On the mast of a stair climber, two upright guides hold a telescopic handle. This is one guide, used on both sides.

Heights are below the guide's upper end.
- The handle's leg is a 25 × 25 mm square tube. Pushed in, its foot is 545 mm down; drawn out, 95 mm down.
- A knob with an M8 stud enters at 55 mm, from the left on one guide and from the right on the other. Its thread runs in a tapped boss, 16 mm across, that is welded between the guide and the mast's side flange.
- An M5 stop screw enters from the rear at 25 mm and runs in the leg's slot.
- The guide stands against the mast's front web, with a battery bay against its back. The mast's side flange is 38 mm from the guide's centre line.
- With the handle out, 200 N pulls each leg to the rear, 495 mm above the guide.
- Outdoor use; 600 a year.

A standard 30 × 30 × 2 mm tube is 26 mm inside, which leaves 0.5 mm a side round the leg: loose enough for paint and grit, close enough that the handle doesn't rattle much. S235 welds easily to the mast and the bay.

With only 95 mm of leg inside, the pull becomes a couple. The leg presses on the guide's mouth with 200 × (495 + 95) / 95 = 1.24 kN, and its foot presses the opposite wall with 1.04 kN. The foot's force goes into the front wall, which the mast's web backs. At the mouth the rear wall has nothing behind it, but the leg nearly fills the guide, so it presses close to the corners, and the side walls take the force to the web.

The tube is 470 mm long and open below, so the leg's foot can pass out by 75 mm when the handle is down. An 8.5 mm hole goes through both side walls at the knob's height, so one part serves left and right. A 7 mm hole in the rear wall centres an M5 weld nut for the stop screw.

CAD program (CadQuery, mm):

```python
"""Guide tube: z runs up from its lower end to the upper end at 470, and y to the rear. The mast's heights below count from the stair climber's deck."""

import cadquery as cq

SQ30 = (30, 30, 2)
CLEAR = {3: 3.4, 4: 4.5, 5: 5.5, 6: 6.6, 8: 8.5, 10: 10.5, 12: 12.5}  # clearance holes
PILOT = {5: 7, 6: 8, 10: 12.5, 12: 14.75}  # holes that centre the collars of DIN 929 weld nuts
MAST_TOP = 800
GUIDE_FOOT = 330
SLIDE_KNOB_Z = 745
SLIDE_STOP_Z = 775


def box_tube(section, length):
    """Sawn tube along z."""
    w, h, wall = section
    bore = cq.Workplane("XY").rect(w - 2 * wall, h - 2 * wall).extrude(length).edges("|Z").fillet(1)
    return cq.Workplane("XY").rect(w, h).extrude(length).edges("|Z").fillet(wall + 1).cut(bore)


knob_holes = (
    cq.Workplane("YZ", origin=(0, 0, SLIDE_KNOB_Z - GUIDE_FOOT))
    .circle(CLEAR[8] / 2)
    .extrude(40, both=True)
)
stop_hole = (
    cq.Workplane("XZ", origin=(0, 0, SLIDE_STOP_Z - GUIDE_FOOT))
    .circle(PILOT[5] / 2)
    .extrude(-40)  # through the rear wall only
)

result = box_tube(SQ30, MAST_TOP - GUIDE_FOOT).cut(knob_holes).cut(stop_hole)
```
